- Connects the handle drum of a small breaker to its contact carrier, and pushes the contacts shut.
- With the contacts shut, the hole in the drum and the seat in the carrier are 9.4 mm apart.
- Datum: the pole's middle plane. The drum's face is 4.2 mm below it, and a wall 7.7 mm below. The link may cross from drum to carrier only between these two.
- At the carrier end it must also reach a trip lever lying 1.3 to 3.8 mm above the datum, which props it.
- Both holes are made to suit the link, up to 2 mm wide.
- Load: about 17 N along the link, held for years, and some thousands of operations.
- It slides in plastic, so no sharp edges or flaking coat.
- Forty a board: 80,000 a year.

A staple of round wire does the whole job: two legs 9.4 mm apart, joined by a bar that runs in the gap under the drum. The bar's centre lies 6.6 mm below the datum and the legs are 10.4 mm long, so they end level with the trip lever's far face.

The worst case is all 17 N at the lever, 9.1 mm from the bar. In 1.5 mm wire that is 17 × 9.1 / 0.33 = 470 MPa. Soft stainless wire would bend, and hard-drawn 304 stays elastic. It needs no plating that could flake off in the plastic.

The bends have a radius of 2.7 mm at the wire's middle, which leaves 4 mm of straight bar between them. The wire is fed, bent twice and cut off, then tumbled to round the cut ends.

CAD program (FreeCAD, mm):

```python
"""Wire link. Here z = 0 is the middle of the bar, 6.6 mm below the datum (the pole's middle plane); the leg at x = 0 goes in the drum."""

import FreeCAD as App
import Part
from FreeCAD import Vector
from math import cos, radians, sin

TOGGLE = Vector(8, 58.5, 0)
TOGGLE_THROW = 80
PIVOT = Vector(7, 37, 0)
CRANK_R = 5.5
CRANK_OFF = 222
JAW_R = 9
JAW_ON = 56
WIRE_D = 1.5
WIRE_Z = -6.6
WIRE_BEND_R = 2.7
LATCH_Z0 = 1.3
LATCH_T = 2.5
WIRE_LEG = LATCH_Z0 + LATCH_T - WIRE_Z


def polar(r, angle):
    return Vector(r * cos(radians(angle)), r * sin(radians(angle)), 0)


JAW = polar(JAW_R, JAW_ON)  # the link's seat in the closed carrier; the crank then stands 15 degrees past dead centre, and holds the handle with 3 N
WIRE_L = (PIVOT + JAW - TOGGLE - polar(CRANK_R, CRANK_OFF + TOGGLE_THROW)).Length

r = WIRE_BEND_R
m = r * (1 - cos(radians(45)))  # middle of a bend, from its corner
path = Part.Wire([
    Part.LineSegment(Vector(0, 0, WIRE_LEG), Vector(0, 0, r)).toShape(),
    Part.Arc(Vector(0, 0, r), Vector(m, 0, m), Vector(r, 0, 0)).toShape(),
    Part.LineSegment(Vector(r, 0, 0), Vector(WIRE_L - r, 0, 0)).toShape(),
    Part.Arc(Vector(WIRE_L - r, 0, 0), Vector(WIRE_L - m, 0, m), Vector(WIRE_L, 0, r)).toShape(),
    Part.LineSegment(Vector(WIRE_L, 0, r), Vector(WIRE_L, 0, WIRE_LEG)).toShape(),
])
profile = Part.Wire([Part.makeCircle(WIRE_D / 2, Vector(0, 0, WIRE_LEG))])
link = path.makePipeShell([profile], True, False)

result = link
Part.show(result)
```
